- Job: close the front and flanks of a lifting machine's column, riding up and down with it.
- Datum: the column's axis and the mid-height of the carrying deck, which travels from 711 to 961 mm above the floor.
- Deck: 10 mm thick, edges at ±74.5 mm, with M4 threads 31 and 47 mm ahead of the axis. Further forward it narrows to ±69 mm and runs on to 199 mm ahead, out over this cover's front.
- Fixed sleeve inside: ±64 mm wide, front 77.7 mm ahead, top 412 mm above the floor. It widens to ±84 mm from 57 mm behind the axis. A plinth round it is 89 mm high.
- Cabinet sides: outer faces ±91 mm, starting 50.6 mm behind the axis and ending 316 mm above the datum. Their slotted lugs slip over M3 studs in this cover, free to move 1.5 mm up and down, at ±80.2 mm and 559 mm below the datum.
- Head covers close everything further than 20 mm ahead of the axis above the deck.
- A 44 × 76 mm flange passes through on the right, 15 mm behind the axis and 100 mm up.
- 150 a year.

With the deck at its highest, the cover must reach 549 mm down just to meet the sleeve. I take it 579 mm down: 30 mm overlap there, and 43 mm above the plinth at the lowest setting.

It is one piece of 1.5 mm 5052 sheet, 900 mm high, laser cut, bent five times and powder coated. Aluminium keeps weight off the lift, and this grade bends without cracking.

The bowed front stays 7 mm from the sleeve. At the rear, two wings turn outward to ±91 mm, flush with the cabinet, and carry the holes for the studs. The cabinet's lugs fix their place, so these holes begin 1.2 mm from the bend. Cut to full size before bending they would need 3 mm, and would be pulled oval. So the laser cuts only 2 mm pilot holes there, which are drilled out to 3 mm from behind after bending, before the studs are pressed in. The model shows the finished 3 mm holes, so the laser's flat pattern must have these two reduced to 2 mm.

From 2 mm below the deck upward the front is cut away for the deck and the head, leaving only the flanks. A small ear on each side stays at deck level for the two screws. The opening for the flange leaves 1.5 mm all round, so the flange can be bolted up without touching the paint.

The part in OpenSCAD (millimetres):

```openscad
// Column cover. The origin lies on the floor, 45 mm behind the column's axis; z points up, the front faces -y, and the deck's mid-height is drawn at z = 791.

$fn = 192;
eps = 0.5;

SIDES = [1, -1];  // right, left
COVER_CORNER = 8;
DECK_Z = 786;
DECK_T = 10;
SKIRT_Z = 212;
COVER_T = 1.5;
COVER_HALF = 76;
COVER_WING = 91;
COVER_STEP = 5;
COVER_APEX = -151;
COVER_FRONT = -107;
COVER_BULGE = 130;
COVER_LEG = -62;
CABINET_EAVE = 1107;
SKIRT_LEVEL = 232;
LUG_X = 80.2;
SCREEN_LEAN = 37;
SCREEN_Z = 960;
CASE = [422, 36, 300];
VESA_T = 6;
CLAMP_H = 24.5;
CLAMP_GAP = 1;
ARM_Y = -30;
ARM_DROP = -36;
FLANGE = [44, 76];
CLEARANCE = 4.5;  // M4

ARM_END_Z = SCREEN_Z - (CASE.y + VESA_T + CLAMP_H + CLAMP_GAP / 2) * sin(SCREEN_LEAN) + ARM_DROP * cos(SCREEN_LEAN);
SKIRT_STUD_D = 3;  // finished size: the laser cuts 2 mm pilot holes, which are drilled out from behind after bending

function unit(v) = v / norm(v);
function right(v) = [v.y, -v.x];
function turned(v, angle) = [v.x * cos(angle) - v.y * sin(angle), v.x * sin(angle) + v.y * cos(angle)];
function reversed(list) = [for (i = [len(list) - 1 : -1 : 0]) list[i]];

// The arc at corner p between the ways a and b.
function bend(p, a, b, r, shift) =
    let (turn = atan2(cross(a, b), a * b),
         hand = sign(turn),
         centre = p - a * (r * tan(abs(turn) / 2)) - right(a) * (r * hand),
         steps = ceil($fn * abs(turn) / 360))
    [for (k = [0 : steps]) centre + right(turned(a, turn * k / steps)) * (r * hand + shift)];

// For each corner [x, y, radius] its point, or the points of its arc, shifted to the right of the way.
function stations(corners, shift = 0, closed = true) =
    let (n = len(corners), points = [for (c = corners) [c.x, c.y]])
    [for (i = [0 : n - 1])
        let (p = points[i],
             a = closed || i > 0 ? unit(p - points[(i + n - 1) % n]) : unit(points[1] - p),
             b = closed || i < n - 1 ? unit(points[(i + 1) % n] - p) : a)
        each (len(corners[i]) < 3
            ? [p + right(a + b) * (shift / (1 + a * b))]
            : bend(p, a, b, corners[i][2], shift))];

// A symmetric sheet's middle line, from the left edge round the front to the right one.
function middle_line(half) = concat(
    [for (i = [len(half) - 1 : -1 : 1])
        let (c = half[i]) len(c) < 3 ? [-c.x, c.y] : [-c.x, c.y, c[2]]],
    half);

COVER_LINE = middle_line([
    [0, COVER_APEX, COVER_BULGE],
    [COVER_HALF - COVER_T / 2, COVER_FRONT, COVER_CORNER + COVER_T / 2],
    [COVER_HALF - COVER_T / 2, COVER_STEP - COVER_T / 2, 1.5 * COVER_T],
    [COVER_WING, COVER_STEP - COVER_T / 2]
]);

// A polygon with rounded corners.
module figure(corners) {
    polygon(stations(corners));
}

// The section of a bent sheet from its middle line.
module strip(line, t) {
    polygon(concat(stations(line, t / 2, false), reversed(stations(line, -t / 2, false))));
}

module flange_outline(grow = 0) {
    offset(r = 8 + grow)
        square([FLANGE.x - 16, FLANGE.y - 16], center = true);
}

sill = DECK_Z - 2;
ear = DECK_Z + DECK_T + 4;
top = CABINET_EAVE + 5;

difference() {
    translate([0, 0, SKIRT_Z])
        linear_extrude(top - SKIRT_Z)
            strip(COVER_LINE, COVER_T);

    // opening for the deck and the cabinet
    rotate([90, 0, 90])
        linear_extrude(2 * COVER_WING, center = true)
            figure([
                [COVER_APEX, sill], [COVER_FRONT + 9, sill],
                [COVER_FRONT + 9, ear, 3], [COVER_LEG, ear, 3],
                [COVER_LEG, top - 22], [-8, top], [-8, top + 5], [COVER_APEX, top + 5]
            ]);

    // sloping upper corners of the wings
    for (s = SIDES)
        translate([0, COVER_STEP + 1, 0])
            rotate([90, 0, 0])
                linear_extrude(COVER_T + 2)
                    polygon([
                        [s * (COVER_WING - 12), top + 2],
                        [s * (COVER_WING + 3), CABINET_EAVE - 3],
                        [s * (COVER_WING + 3), top + 2]
                    ]);

    // window for the arm's flange
    translate([COVER_HALF - 3, ARM_Y, ARM_END_Z])
        rotate([90, 0, 90])
            linear_extrude(4)
                flange_outline(1.5);

    // cover screws
    for (s = SIDES, y = [-76, -92])
        translate([s * (COVER_HALF - COVER_T / 2), y, DECK_Z + DECK_T / 2])
            rotate([0, 90, 0])
                cylinder(h = COVER_T + 2 * eps, d = CLEARANCE, center = true);

    // skirt studs
    for (s = SIDES)
        translate([s * LUG_X, COVER_STEP - COVER_T / 2, SKIRT_LEVEL])
            rotate([90, 0, 0])
                cylinder(h = COVER_T + 2 * eps, d = SKIRT_STUD_D, center = true);
}
```
